A mower's front bumper has a flat plastic tongue that slides under the floor of its tub. Three of these parts, in a row across the mower, carry and guide the tongue.
- The tub's floor is at z 104. Each place has a round seat, 9.1 mm across and 1 mm deep, with a pilot for a 4.2 mm screw.
- The tongue lies between z 100 and 103.5. Ribs above it end at z 103.6.
- Its slots are 22.2 mm long; the middle one is 9.4 mm wide, the outer two 10.4 mm.
- It travels 12 mm and yaws by 3 degrees. Springs push it forward with 15 N at rest and 42 N at full travel, and these parts stop it.
- Grass, grit and water get in, and nobody greases it.
- Yearly need: 60,000.

Dry sliding in dirt asks for acetal, which runs on other plastics without grease and takes up hardly any water.

One round moulding does the whole job. A neck of 9 mm passes through the tongue's slot, and a flange of 17 mm below carries the tongue, overlapping even the wider slots by 3.2 mm on each side.

The neck is 5.2 mm long and stands on the bottom of its seat at z 105. That puts the flange's top at z 99.8, 0.2 mm below the tongue. With 0.1 mm above, the tongue has 0.3 mm of free height, and the screw can be driven tight without clamping it. In the middle slot the neck has 0.4 mm of side play, which guides the bumper and still lets it yaw.

The neck's end is tapered to find its seat. A 4.6 mm hole takes the screw and leaves 2.2 mm of wall to bear the forward stop.

CAD program (OpenSCAD, mm):

```openscad
// Bumper slider. The tongue hangs on its flange and slides on its neck, whose end is seated in the tub's floor.
// The part's own z = 0 is the flange's top, which lies at z 99.8 on the mower.

$fn = 96;

THICK_WALL = 3.5;
BORE_DRAFT = 0.6;
BIG_CLEAR = 4.5;
BUMPER_TOP_Z = 103.5;
TONGUE_Z = BUMPER_TOP_Z - THICK_WALL;
SLIDE_Z = TONGUE_Z - 0.2;
SLIDER_D = 9;
SLIDER_FLANGE = [17, 2];  // diameter, thickness
SLIDER_SEAT = 1;
FLOOR_Z = 104;

module slider() {
    flange = SLIDER_FLANGE[0];
    t = SLIDER_FLANGE[1];
    r = SLIDER_D / 2;
    top = FLOOR_Z + SLIDER_SEAT - SLIDE_Z;
    bore = (BIG_CLEAR + 0.1) / 2;  // radius at the mouth, under the flange

    rotate_extrude()
        polygon([
            [bore, -t],
            [flange / 2, -t],
            [flange / 2 - 0.1, 0],
            [r, 0],
            [r - 0.05, top - 0.4],
            [r - 0.45, top],
            [bore - (top + t) * tan(BORE_DRAFT), top]
        ]);
}

slider();
```
